This beam joins the two rear castors of a 415 kg indoor robot and rocks 2.2 degrees each way about a fore-and-aft pivot, so that both castors stay loaded. All sizes are from the pivot's axis. A boss of 36 mm diameter sits on it; the castors' mounting pads, 76 mm square, have their top faces 62 mm below, centred 149 mm to each side and 8 mm behind. A battery 142 mm wide lies across the middle, its top 43 mm below, and its tray's flanges reach 96 mm to each side at 30 mm below. A fixed bridge passes 38 mm above; a plate 20 to 30 mm below has a slot of 282 x 24 mm for it. Each castor brings up to 820 N, trails 26 mm in any direction, and at a sill takes 490 N fore and aft at its axle, 135 mm below. We need 1,000 a year.

The beam must get over the battery and down to the pads, so it is an arch: a deep hub, two arms and two legs. I cut it in one piece from 20 mm S235 by laser. Boss and pads are then welded on, and no weld lies in the bent corners.

The hub is 68 mm high, which leaves about 16 mm of steel above and below the boss and 4 mm under the bridge. The arms' lower edge runs 23 mm below the pivot, clear of the tray's flanges at full tilt. The legs' inner faces start at 104 mm and slant out to 128 above the pads.

The weakest place is the leg's neck, about 21 x 20 mm. The sill force and the offset castor load together bend it fore and aft by 490 x 0.089 + 820 x 0.034 = 71 N m, or about 52 MPa. The pad's sideways offset of 17 mm adds some 10 MPa. Against a yield of 225, as S235 has at this thickness, that leaves room for shocks. The two loaded inside corners of each leg get R10, the other corners above the pads R5.

The model, in CadQuery:

```python
"""Rear beam. About its pivot, with a leg down to each castor's pad. y is up and z runs along the pivot's axis; the constants give heights from the floor, with the pivot at 170."""

import cadquery as cq

BOSS_D = 36
CASTOR_Z = 100
PAD_T = 8
BEAM_Z = 170
BEAM_T = 20
BEAM_HUB, BEAM_ARM, BEAM_LEG, BEAM_KNEE, BEAM_FOOT = (50, 68), (147, 176), (104, 136), (122, 133), (128, 160)  # width and height; lower and upper edge; inner and outer edges, or for the knee its heights at them

hub, rise, sole = BEAM_HUB[0] / 2, BEAM_HUB[1] / 2, CASTOR_Z + PAD_T
half = [(hub, BEAM_Z - rise), (2 * hub, BEAM_ARM[0]), (BEAM_LEG[0], BEAM_ARM[0]), (BEAM_LEG[0], BEAM_KNEE[0]), (BEAM_FOOT[0], sole + 6), (BEAM_FOOT[0], sole),
        (BEAM_FOOT[1], sole), (BEAM_FOOT[1], sole + 6), (BEAM_LEG[1], BEAM_KNEE[1]), (BEAM_LEG[1], BEAM_ARM[1]), (hub, BEAM_Z + rise)]
loaded = [(BEAM_LEG[0], BEAM_ARM[0] - BEAM_Z), (BEAM_LEG[1], BEAM_KNEE[1] - BEAM_Z)]  # the leg's inside corners


def is_loaded(edge):
    c = edge.Center()
    return (round(abs(c.x)), round(c.y)) in loaded


beam = (
    cq.Workplane("XY")
    .polyline([(x, z - BEAM_Z) for x, z in half] + [(-x, z - BEAM_Z) for x, z in half[::-1]])
    .close()
    .extrude(BEAM_T / 2, both=True)
)
beam = beam.edges("|Z").filter(lambda e: e.Center().y > sole + 1 - BEAM_Z and not is_loaded(e)).fillet(5)
beam = beam.edges("|Z").filter(is_loaded).fillet(BEAM_T / 2)
beam = beam.faces(">Z").workplane(origin=(0, 0, 0)).hole(BOSS_D + 0.3)

result = beam
```
